- The pin ends the upward swing of a lifting hood: one of the hood's rods comes to lie against a rubber sleeve on it.
- Datum: the inner face of the cabinet's side wall, from which the pin stands out at a right angle.
- The wall is 1 mm thick and has an 8.1 mm hole. It must be smooth outside.
- A box on the wall supports the pin a second time. Its face is 20 mm from the datum and has a 14.1 mm hole, in which the pin is welded too.
- The rod is 4 mm thick, with its middle at 58 mm.
- The sleeve has a bore of 9.7 mm, an outside diameter of 16 mm and a length of 14 mm. It must stay on without glue and be replaceable.
- Load: 200 N across the pin at the rod. Gas springs turn two rods with 24 N m in all, and the rods touch 60 mm from their pivots.
- Warm, wet spray.
- 6,000 a year.

Two holes, a rubber sleeve and a side load call for a stepped round pin. It is turned from 304 bar, as it stands in the spray.

The steps follow from what they fit:
- An 8 mm spigot, 1 mm long, fills the wall's hole and is plug welded flush.
- The 14 mm body passes through the box's hole and is welded there, which takes up the 0.1 mm of play. Held in two places, the pin doesn't depend on the wall's stiffness alone to stay square.
- The body ends at 51 mm, which centres the 14 mm sleeve on the rod. Its shoulder keeps the sleeve from sliding towards the wall.
- The sleeve's seat is 10 mm in diameter, so the 9.7 mm bore grips it.
- A 12 mm bead at the end holds the sleeve on. Its chamfer lets the rubber be pushed over, and a worn sleeve can be pulled off again.

Bending is greatest at the box's face, 38 mm from the rod: 200 x 38 / 269 = 28 MPa. That is far below 304's proof stress of about 210 MPa.

The part in build123d (millimetres):

```python
"""Stop pin."""

from build123d import *

SKIN = 1.0  # thickness of the cabinet's side wall
EDGE = 0.3  # chamfer on turned pieces
WIDTH = 770
HALF = WIDTH / 2
ROD_X = 328
ROD_T = 4
PIN_D = 8
PIN_BODY = 14
STOP_D = 10
BUFFER_L = 14
STOP_BEAD = (12, 2)  # diameter and length; the buffer snaps over it


def turned(profile, mode=Mode.ADD):
    """A profile of (r, z) revolved about z."""
    with BuildSketch(Plane.XZ) as half:
        with BuildLine():
            Polyline(*profile, close=True)
        make_face()
    revolve(half.sketch, Axis.Z, mode=mode)


def stand_off(length, deep):
    """Profile of a pin's spigot, which is welded so deep into its wall or plate, and of its body."""
    spigot, body = PIN_D / 2, PIN_BODY / 2
    return [(0, -deep), (spigot - EDGE, -deep), (spigot, EDGE - deep), (spigot, 0), (body - EDGE, 0), (body, EDGE), (body, length - EDGE), (body - EDGE, length)]


shoulder = HALF - SKIN - ROD_X - (BUFFER_L - ROD_T) / 2
r, bead, seat = STOP_D / 2, STOP_BEAD[0] / 2, shoulder + BUFFER_L
end = seat + STOP_BEAD[1]
with BuildPart() as pin:
    turned([*stand_off(shoulder, SKIN), (r, shoulder), (r, seat), (bead, seat), (bead, end - bead + r), (r, end), (0, end)])

result = pin.part
```
